This tube carries reagent from a bottle-top burette to a wand on a separate stand, and must follow the wand wherever the user sets it. The datum is the mouth of the burette's outlet nut, which faces level.

The tube goes 19 mm into the nut, where a ferrule grips it; ferrule and nozzle are made for 2.5 mm outside diameter. In its usual place the wand's top is 142 mm away, 38° to one side of the nut's direction and 25 mm lower. From there it moves 92 mm down or 74 mm up. The wand is upright, 81 mm long with a 5 mm bore, and the tube ends in a nozzle 7 mm below it.

Water at 1 mL/s should lose under 0.1 bar; the pump can reach 1 bar. Reagents include dilute acids, alkalis and solvents, and bubbles must be visible. Our bender needs 3.8 mm of straight between bends, and we can't form tube ends hot. 1,500 a year.

A plain tube long enough for the wand's 166 mm of travel would sag over the bench when the wand is near. A coil stores that length and gives it back with little pull.

FEP resists the reagents, is clear enough to show bubbles, and keeps a shape set by heat. The ends stay plain, since ferrule and nozzle grip a straight cut.

With a 1.7 mm bore and about 930 mm of length, water at 1 mL/s moves at 0.44 m/s and loses 32 x 0.001 x 0.93 x 0.44 / 0.0017² = 4,500 Pa, or 0.05 bar, if it ran straight. The bends may add about half as much again. A wider bore would lose less but hold more reagent; this one already holds 2.27 mm² x 930 mm = 2.1 mL. The wall is 0.4 mm.

The coil has a little over seven turns, about 31 mm across outside. Each turn is three bends of roughly 13 mm radius with 3.8 mm of straight between them, as the bender needs. The last turn opens into a sweep that leads down into the wand.

The model, in CadQuery:

```python
"""Coiled tube, in the product's frame: z is the height over the bench.

The outlet nut's mouth lies at (10.8, 74.9, 245.7) and faces 12 degrees from -Y toward -X.
"""

from math import cos, radians, tan
import cadquery as cq

RING_SET = 1.2
BOTTLE_AT = (19.5, 116)
BOTTLE_H = 216
HEAD_YAW = -12
PORT_Z = 28.5
NUT_Z = (20.3, 32, 42)
HOSE_STOP = 23
HOSE_D = 2.5
HOSE_BORE = 1.7
COIL_D, COIL_TURNS, COIL_LEAN = 27.5, 8, 35  # the pull toward the wand leans the last loops over
COIL_AXIS = [(-12.5, 59, 243.5), (-13.5, 24.5, 251), (-47.5, 20, 252)]  # a curve: its start, its corner and its end
COIL_BENDS, COIL_FEED = 3, 3.8  # each turn is three bends, with the bender's least feed between them
HOSE_NOSE, HOSE_RISE = (11, 9), ((-3, 61, 257.5), 14.5)  # corner and radius of the two bends from the nut to the coil
HOSE_RUN, WAND_ENTRY = [((-32, 23, 227), 11.8), ((-49.5, -5, 268), 15), ((-74, -13, 249), 90)], (3.5, 24)  # and of those from the coil into the wand
ROD_AT = (-56, 41)
SLIDER_Z = 168.5
SLIDER_YAW = -126
HOLDER_X = 54
CLIP_X = 17
WAND_Z = (140, 221)
TIP_SPIGOT = 6
TIP_SOCKET = 13
BLOCK_Z = BOTTLE_H + RING_SET
HEAD = cq.Location((*BOTTLE_AT, BLOCK_Z), (0, 0, 1), HEAD_YAW)
OUTLET_AXIS = cq.Location(cq.Plane((0, 0, PORT_Z), xDir=(1, 0, 0), normal=(0, -1, 0)))
ARM = cq.Location((*ROD_AT, SLIDER_Z), (0, 0, 1), SLIDER_YAW)
WAND = ARM * cq.Location((HOLDER_X + CLIP_X, 0, WAND_Z[0] - SLIDER_Z))


def at(frame, x=0, y=0, z=0):
    return cq.Vector((frame * cq.Location((x, y, z))).toTuple()[0])


def coil_corner(k):
    """The corner of the coil's k-th bend, counted from the top of its first loop."""
    turns = (k + 0.5) / COIL_BENDS
    axis, share = cq.Edge.makeBezier([cq.Vector(p) for p in COIL_AXIS]), max(turns, 0) / COIL_TURNS
    along = axis.tangentAt(share)
    loop = cq.Location(cq.Plane(axis.positionAt(share), xDir=along.cross(cq.Vector(0, 0, 1)), normal=along))
    lean = cq.Location((0, 0, 0), (1, 0, 0), -COIL_LEAN * share**3)
    turn = cq.Location((0, 0, 0), (0, 0, 1), 360 * turns)
    return at(loop * lean * turn, y=-COIL_D / 2 / cos(radians(180 / COIL_BENDS)))


def coil_bend(k):
    """That corner, and the widest radius that leaves the feed on both sides."""
    corner = coil_corner(k)
    before, after = corner - coil_corner(k - 1), coil_corner(k + 1) - corner
    return corner, (min(before.Length, after.Length) - COIL_FEED) / 2 / tan(before.getAngle(after) / 2)


def hose_path():
    """The coiled tube's centre line in the product's frame: out of the outlet nut, round its loops, down the wand."""
    outlet, loops = HEAD * OUTLET_AXIS, [coil_bend(k) for k in range(COIL_TURNS * COIL_BENDS - 2)]  # the last turn opens into the run
    corners, radii = zip((at(outlet, z=NUT_Z[2] + HOSE_NOSE[0]), HOSE_NOSE[1]), HOSE_RISE, *loops, *HOSE_RUN,
                         (at(WAND, z=WAND_Z[1] - WAND_Z[0] + WAND_ENTRY[0]), WAND_ENTRY[1]))
    points = [at(outlet, z=HOSE_STOP), *(cq.Vector(c) for c in corners), at(WAND, z=TIP_SPIGOT - TIP_SOCKET)]
    edges, here = [], points[0]
    for before, corner, after, radius in zip(points, points[1:], points[2:], radii):
        inward, outward = (corner - before).normalized(), (after - corner).normalized()
        setback = radius * tan(inward.getAngle(outward) / 2)
        start, end = corner - inward * setback, corner + outward * setback
        edges += [cq.Edge.makeLine(here, start), cq.Edge.makeTangentArc(start, inward, end)]
        here = end
    edges.append(cq.Edge.makeLine(here, points[-1]))
    return cq.Wire.assembleEdges(edges)


path = hose_path()
result = (
    cq.Workplane(cq.Plane(path.startPoint(), normal=path.tangentAt(0)))
    .circle(HOSE_D / 2)
    .circle(HOSE_BORE / 2)
    .sweep(path, transition="transformed")
)
```
